Needed: 20,000 screw caps a year for a 50 mL glass laboratory bottle that is carried, frozen and steam sterilised.

Measured from the top of the glass rim:
- The neck has a GL 32 thread, pitch 4 mm, from 5.5 to 17 mm down. The cap's thread must be 32.15 to 32.55 mm major and 29.45 to 29.85 mm minor.
- The mouth's bore is 18 ± 0.3 mm, with a 1 mm radius on its inner edge.
- A plastic pouring ring sits on the rim, 23 mm inside and 28.5 mm outside. It stands 0.7 mm above the rim and must not be pressed on.

The cap must seal upside down when a gloved hand closes it with 2.5 N m or less, and come off within three turns. One turn open, it must vent but stay on, for steam at 121 °C. It also sees -40 °C, ethanol and bleach. Nothing in it may trap residue. It has to fit a 52 mm tray pocket.

With the ring on the rim and residue to avoid, a liner is a poor choice, so the cap seals with its own lip inside the mouth. Injection-moulded PP is springy enough and bears steam.

The lip's outside is a cone of 25 degrees a side. A mouth 0.3 mm off size only moves the cap by 0.15/tan 25° = 0.32 mm, where a straight plug would go loose. The lip is 0.4 mm thick at the tip and 1.6 mm at its thickest along the cone, so it draws straight from the mould. The roof stays 0.8 mm above the ring, or 0.48 mm on the widest mouth at the same squeeze.

The thread starts 3.5 mm above the lower edge, behind a 35 mm lead-in, and lets go after 2.6 turns. One turn lifts the lip 2 mm clear of the glass.

Thirty rounded ribs at 40 mm diameter give gloves a hold, above a smooth 41.5 mm band. Closing torque and rinsing round the lip need testing.

The part in build123d (millimetres):

```python
"""Cap, upright, with its lower edge at Z = 0; when it is tight, the top of the glass rim is at Z = 19.5.

HEIGHT, CAP_Z, RIM_Z and SEAL_Z are heights above the bottle's foot.
"""

from math import cos, radians, sin, tan
from build123d import *

HEIGHT = 91
THREAD_D = 32  # the neck is 31.7 and the cap 32.3, and their play vents a loose cap; both are drawn plain at one size
MOUTH_D, MOUTH_R = 18, 1  # the cap's lip seals on the round inner edge
CAP_D, CAP_H, CAP_EDGE_R = 40, 24, 1.4
RIBS, RIB_R, RIB_H, RIB_ROOT_R = 30, 1.8, 1, 0.5
RIB_FOOT_R = 0.3
BAND_D, BAND_H, BAND_TOP_R, BAND_FOOT_R = 41.5, 4.2, 1.5, 0.5
DRAFT = 0.6
ROOF, ROOF_R = 3, 1
LEAD_IN_D, LEAD_IN_H = 35, 3.5  # below the thread
HEADROOM = 1.5  # over the rim: on the widest mouth the roof still clears the pouring ring
LIP_ANGLE = 25  # a side: the cone does not jam, and seats higher or lower to suit the mouth
LIP_SQUEEZE = 0.1  # square to the cone; the closing torque sets it, whatever the mouth's size
LIP_H, LIP_CONE_H = 3.5, 2.5  # from the roof, and of that the cone
LIP_TIP, LIP_ROOT_R = 0.4, 0.5  # it only thins toward its tip, so it draws straight out of the core
CAP_Z = HEIGHT - CAP_H
RIM_Z = HEIGHT - ROOF - HEADROOM
DRAFT_SLOPE = tan(radians(DRAFT))
LIP_SLOPE = tan(radians(LIP_ANGLE))
SEAL_R = MOUTH_D / 2 + MOUTH_R * (1 - cos(radians(LIP_ANGLE)))
SEAL_Z = RIM_Z - MOUTH_R * (1 - sin(radians(LIP_ANGLE)))
SEAL_TRAVEL = LIP_SQUEEZE / sin(radians(LIP_ANGLE))  # of the cap, from the lip's first touch to tight
CEILING = CAP_H - ROOF
LIP_TIP_Z = CEILING - LIP_H
LIP_TIP_R = SEAL_R - (SEAL_Z - SEAL_TRAVEL - CAP_Z - LIP_TIP_Z) * LIP_SLOPE
LIP_R = LIP_TIP_R + LIP_CONE_H * LIP_SLOPE
LIP_BORE_R = LIP_TIP_R - LIP_TIP
CAP_INSIDE = [
    (0, 0),
    (LEAD_IN_D / 2, 0),
    (THREAD_D / 2, LEAD_IN_H),
    (THREAD_D / 2, CEILING, ROOF_R),
    (LIP_R + DRAFT_SLOPE * (LIP_H - LIP_CONE_H), CEILING, LIP_ROOT_R),
    (LIP_R, LIP_TIP_Z + LIP_CONE_H),
    (LIP_TIP_R, LIP_TIP_Z),
    (LIP_BORE_R, LIP_TIP_Z),
    (LIP_BORE_R - DRAFT_SLOPE * LIP_H, CEILING, LIP_ROOT_R),
    (0, CEILING),
]


def half_section(corners):
    """A closed outline on the XZ plane, rounded at the corners that give a radius."""
    with BuildSketch() as section:
        Polygon(*[corner[:2] for corner in corners], align=None)
        for r, z, radius in (corner for corner in corners if len(corner) == 3):
            fillet(section.vertices().sort_by_distance((r, z))[0], radius)
    return Plane.XZ * section.sketch


with BuildPart() as cap:
    # Ribbed grip
    with BuildSketch(Plane.XY.offset(BAND_H / 2)) as grip:
        Circle(CAP_D / 2 - RIB_H)
        with PolarLocations(CAP_D / 2 - RIB_R, RIBS):
            Circle(RIB_R)
        fillet(grip.vertices(), RIB_ROOT_R)
    extrude(amount=CAP_H - BAND_H / 2, taper=DRAFT)
    fillet(cap.edges().group_by(Axis.Z)[-1], CAP_EDGE_R)
    # Smooth band
    band_top_r = BAND_D / 2 - BAND_H * DRAFT_SLOPE
    revolve(half_section([(0, 0), (BAND_D / 2, 0, BAND_FOOT_R), (band_top_r, BAND_H, BAND_TOP_R), (0, BAND_H)]), Axis.Z)
    fillet(cap.edges(Select.NEW), RIB_FOOT_R)
    # Room for the neck
    revolve(half_section(CAP_INSIDE), Axis.Z, mode=Mode.SUBTRACT)

result = cap.part
```
